This is the middle of a servo's body, between two plastic covers of 40 × 20 mm, corners R1.2. Datum: centre of its lower face, z up, x toward the lead.

- Bottom cover: meets z = 0; its lip, 38.4 × 18.4, R1.6, rises 1.2.
- Gear deck: 18.4 wide, from x = -19.2 to 18.9, R1.6, must rest at z = 15.6 and be clamped there. The top cover stands on the deck; its edge lies at z = 19.8 and must not touch this part. Its four corner legs, within 38.4 × 18.4, R1.6, reach down inside this part to z = 17.2.
- Motor: 17 mm can on x = -9.9, from z = 15.6 to below the datum. It makes about 3 W at its rated torque, which it gives in short spells, and 26 W for up to 3 s in a stall, and this part must carry that away. The controller switches the motor off when a thermistor under it passes 80 °C.
- A 2.5 mm axle at x = -1.05 needs support under its end at z = 15.6.
- Four 1.7 mm screws pass at (±17.6, ±7.6).
- A sensor, 10 × 16.4, hangs 6 mm below the deck at x = 10.2.
- The lead's rubber anchor rises to z = 1.4 behind x = 19.3.

We need 60,000 a year.

Heat decides the material: 6063-T6 aluminium conducts it well and extrudes cleanly. In still air of 20 °C the outside, about 2,300 mm², sheds only some 2 W at 80 °C (0.0023 m² × 15 W/m²K × 60 K), so 3 W can't last: it must come in spells, and the cut-off guards the motor. The section is constant, so I extrude it, saw it to 19.7 mm and mill only what must fit. That length leaves 0.1 mm under the top cover.

A ring, open toward the end wall, surrounds the motor. Its hole is extruded at 16.7 mm and bored to 17.2 mm, which leaves a gap of 0.1 mm for heat-conducting silicone. The ring's top also catches the end of the axle at x = -1.05.

The walls are 1.3 mm. A recess of 38.6 × 18.6 mm at each end gives the lip, the top cover's legs and three sides of the deck 0.1 mm of play and leaves a 0.7 mm rim. The upper one is 4.1 mm deep, so its floor is the deck's ledge at z = 15.6. The lower one, 1.4 mm deep, also takes the rubber anchor.

The screws run in channels of 1.1 mm radius that open into the voids; closed holes that small would need thin pins in the die. Edges that lead parts in are chamfered 0.3 mm. Anodising protects the outside.

CAD program (OpenSCAD, mm):

```openscad
// Middle case.

$fn = 96;

CASE_L = 40;
CASE_W = 20;
CASE_R = 1.2;
MIDDLE_H = 19.7;
SCREW_X = 17.6;
SCREW_Y = 7.6;

// [module, teeth] of the servo's gears; here they only set the distances between the axes
MOTOR_PINION = [0.3, 10];
WHEEL_1 = [0.3, 49];
PINION_3 = [0.5, 11];
OUTPUT_GEAR = [0.5, 34];

function centres(pinion, wheel) = pinion[0] * (pinion[1] + wheel[1]) / 2;

OUTPUT_X = 10.2;
AXLE_X = OUTPUT_X - centres(PINION_3, OUTPUT_GEAR);  // the 2.5 mm axle
MOTOR_X = AXLE_X - centres(MOTOR_PINION, WHEEL_1);
MIDDLE_WALL = 1.3;
RIM = 0.7;
RECESS_R = 1.6;
TOP_RECESS = 4.1;
BOTTOM_RECESS = 1.4;
SEAT_D = 17.2;
CORED_SEAT_D = 16.7;
HORN_X = -16.3;
PORT_D = 4.6;
PORT_GAP = 1.5;
LEAD_IN = 0.3;
eps = 0.01;

inner_l = CASE_L - 2 * MIDDLE_WALL;
inner_w = CASE_W - 2 * MIDDLE_WALL;
channel_r = inner_w / 2 - SCREW_Y;

module rounded_rectangle(l, w, r) {
    offset(r = r)
        square([l - 2 * r, w - 2 * r], center = true);
}

module motor_void() {
    // round the two points of wall between the screw channels and the motor
    offset(r = -0.6) offset(delta = 0.6) {
        translate([(HORN_X - inner_l / 2) / 2, 0])
            rounded_rectangle(inner_l / 2 + HORN_X, inner_w, channel_r);
        translate([MOTOR_X, 0])
            circle(d = CORED_SEAT_D);
    }
}

module board_void() {
    offset(r = 0.7) offset(delta = -0.7)
        difference() {
            translate([MOTOR_X, -inner_w / 2])
                square([inner_l / 2 - MOTOR_X, inner_w]);
            translate([MOTOR_X, 0])
                circle(SEAT_D / 2 + MIDDLE_WALL);
            for (side = [-1, 1])
                translate([SCREW_X, side * SCREW_Y])
                    circle(d = PORT_D);
        }
    for (side = [-1, 1])
        translate([SCREW_X, side * SCREW_Y])
            rotate(side * 45) {
                circle(channel_r);
                translate([-PORT_D, -PORT_GAP / 2])
                    square([PORT_D, PORT_GAP]);
            }
}

// The extruded section: a ring round the motor and a channel for each screw.
module middle_section() {
    difference() {
        rounded_rectangle(CASE_L, CASE_W, CASE_R);
        motor_void();
        board_void();
    }
}

module at_recess_corners() {
    for (x = [-1, 1], y = [-1, 1])
        translate([x * (CASE_L / 2 - RIM - RECESS_R), y * (CASE_W / 2 - RIM - RECESS_R), 0])
            children();
}

// A recess below z = 0, with a chamfered mouth.
module recess(depth) {
    hull()
        at_recess_corners()
            translate([0, 0, -depth])
                cylinder(r = RECESS_R, h = depth + eps);
    hull()
        at_recess_corners()
            translate([0, 0, -LEAD_IN])
                cylinder(r1 = RECESS_R, r2 = RECESS_R + LEAD_IN + eps, h = LEAD_IN + eps);
}

module motor_seat() {
    seat_z = MIDDLE_H - TOP_RECESS;
    translate([MOTOR_X, 0, -eps])
        cylinder(d = SEAT_D, h = seat_z + 2 * eps);
    translate([MOTOR_X, 0, seat_z - LEAD_IN])
        cylinder(r1 = SEAT_D / 2, r2 = SEAT_D / 2 + LEAD_IN + eps, h = LEAD_IN + eps);
}

difference() {
    linear_extrude(MIDDLE_H)
        middle_section();
    mirror([0, 0, 1])
        recess(BOTTOM_RECESS);
    translate([0, 0, MIDDLE_H])
        recess(TOP_RECESS);
    motor_seat();
}
```
